An infrared receiver in the head of a small drone looks straight up, but has to hear echoes that arrive level from every side, so a clear piece above it must gather them and turn them down. It is glued on an opaque chimney 5.4 mm across with a 3.5 mm bore; from that seat, the bore runs 3.0 mm down to the receiver's space, and the head's roof, with a 5.6 mm hole round the piece, ends 0.5 mm above the seat. Nothing may press on the receiver, and the piece is exposed to fingers and knocks on top of the aircraft.

A mirror coating would cost a further step, so I let the plastic reflect by itself. Polycarbonate with an index of 1.58 reflects totally beyond 39° from the square, and it stands knocks on an exposed spot.

The outside is a dome 5.4 mm across, which rises from the roof's surface. A conical hollow is sunk into its crown, with its point on the axis at seat level and a 50° slope. A level ray that enters halfway up the dome's curve is bent down by about 13°. It then meets the cone at about 53° and leaves almost straight down. A 45° cone would throw the same ray further off the axis.

This works only while the hollow is clean and dry. Against water the limit rises from 39° to about 57°, so a raindrop in an open hollow would let the ray at 53° through, and the receiver would miss the echo; smears from fingers would weaken it too. So the crown is flat 2.0 mm above the seat, which leaves a rim about 0.4 mm wide, and a 4.2 mm disc is glued on that rim to close the hollow. The disc is a piece of its own, which the model of the dome leaves out. It is punched from black polycarbonate sheet 0.5 mm thick, as no echo has to pass through it, and held with epoxy, because the fumes of superglue would frost the cone. The disc is a further step too, but a simpler one than a mirror coating, for which the dome and the pipe would have to be masked.

Below the seat, a 3.4 mm light pipe leads the light to the receiver. It is 2.9 mm long, so it ends 0.1 mm inside the bore and cannot touch the receiver. Cone, dome and pipe end are polished in the mould, and the gate sits on the rim that the roof hides.

The model, in OpenSCAD:

```openscad
// Head dome. The origin is its seat. The cone in its crown mirrors a level echo down the light pipe onto the receiver's lens.

$fn = 96;

WALL = 1.1;
DRAFT = 1;
PLAY = 0.1;
HEAD_SEAM = 59.5;
HEAD_TOP = 69;
DOME_D = 5.4;
DOME_H = 2.4;
HEAD_BOARD = [24, 21, 1];
HEAD_BOARD_Z = HEAD_SEAM;
HOOD = [10.6, 8.4, 6.1];
PIPE_D = 3.4;
DOME_SUNK = 0.5;
DOME_CONE = 50;
DOME_FLAT = 2;  // height of the crown's flat rim; a disc 4.2 across is glued on it and closes the hollow

function lean(height, angle = DRAFT) = abs(height) * tan(angle);

HOOD_Z = HEAD_BOARD_Z + HEAD_BOARD[2];
DOME_SEAT = HEAD_TOP - DOME_SUNK;

radius = DOME_D / 2;
pipe = PIPE_D / 2;
end = HOOD_Z + HOOD[2] - WALL + PLAY - DOME_SEAT;

rim_angle = asin((DOME_FLAT - DOME_SUNK) / DOME_H);  // where the elliptical flank meets the flat rim
steps = 24;

module dome() {
    rotate_extrude()
        polygon(concat(
            [[0, 0], [0, end], [pipe - lean(end), end], [pipe, 0], [radius, 0]],
            [for (i = [0 : steps])
                let (a = rim_angle * i / steps)
                [radius * cos(a), DOME_SUNK + DOME_H * sin(a)]],
            [[DOME_FLAT / tan(DOME_CONE), DOME_FLAT]]  // the disc's seat
        ));
}

dome();
```
